The main member of a gantry's crossbeam carries a cutting carriage on two guide rails, one on top and one in front.

Datum: the front face is x = 0, positive forward. The tops of the leg seats are z = 0. y runs from mid-span.

- Legs: centres at y = ±1,750; outer edges of their seats at y = ±1,930
- Upper rail pad: underside at z = 400, from x = −175 to −25, 3,500 mm long, welded on
- Front rail pad: back at x = 0, centred on z = 130, 60 mm high, 3,200 mm long, welded on
- Carriage: 2.9 kN, its weight acting 275 mm in front of the face
- Sag at mid-span under the carriage: below 0.1 mm
- Twist at mid-span: below 0.1 mrad
- The whole crossbeam is stress-relieved after welding
- 40 a year

The carriage hangs in front, so this beam must resist twist as well as sag, and a closed section does both. The seats and the upper pad fix its height at 400 mm. I take rectangular tube, 400 x 250 x 10 in S235, sawn to 3,860 mm so that it ends flush with the seats' outer edges.

Its second moment of area is (250 × 400³ − 230 × 380³) / 12 = 2.8 × 10⁸ mm⁴. On a 3,500 mm span, 2.9 kN gives 0.04 mm of sag.

The load acts 275 + 125 = 400 mm from the tube's centre, a torque of 1.16 kN m. Half goes to each leg over 1,750 mm, and the twist is about 0.05 mrad. An open channel of the same plate would twist far more.

The tube itself needs no machining, since the pads are ground after welding and stress relief.

CAD program (CadQuery, mm):

```python
"""Cross tube. Here x = 0 lies 230 behind the front face, which is the brief's x = 0; y and z are the brief's."""

import cadquery as cq

PLATE = 10

CROSS_LOW = 2360
CROSS_L, CROSS_X, CROSS_Z = 3860, (-20, 230), (CROSS_LOW, 2760)


def tube(us, vs, wall, length):
    """Square or rectangular hollow section."""
    width, height = us[1] - us[0], vs[1] - vs[0]
    plane = cq.Workplane("XZ", origin=(sum(us) / 2, 0, sum(vs) / 2))
    outer = plane.box(width, height, length).edges("|Y").fillet(2 * wall)
    inner = plane.box(width - 2 * wall, height - 2 * wall, length).edges("|Y").fillet(wall)
    return outer.cut(inner)


beam = tube(CROSS_X, (0, CROSS_Z[1] - CROSS_Z[0]), PLATE, CROSS_L)

result = beam
```
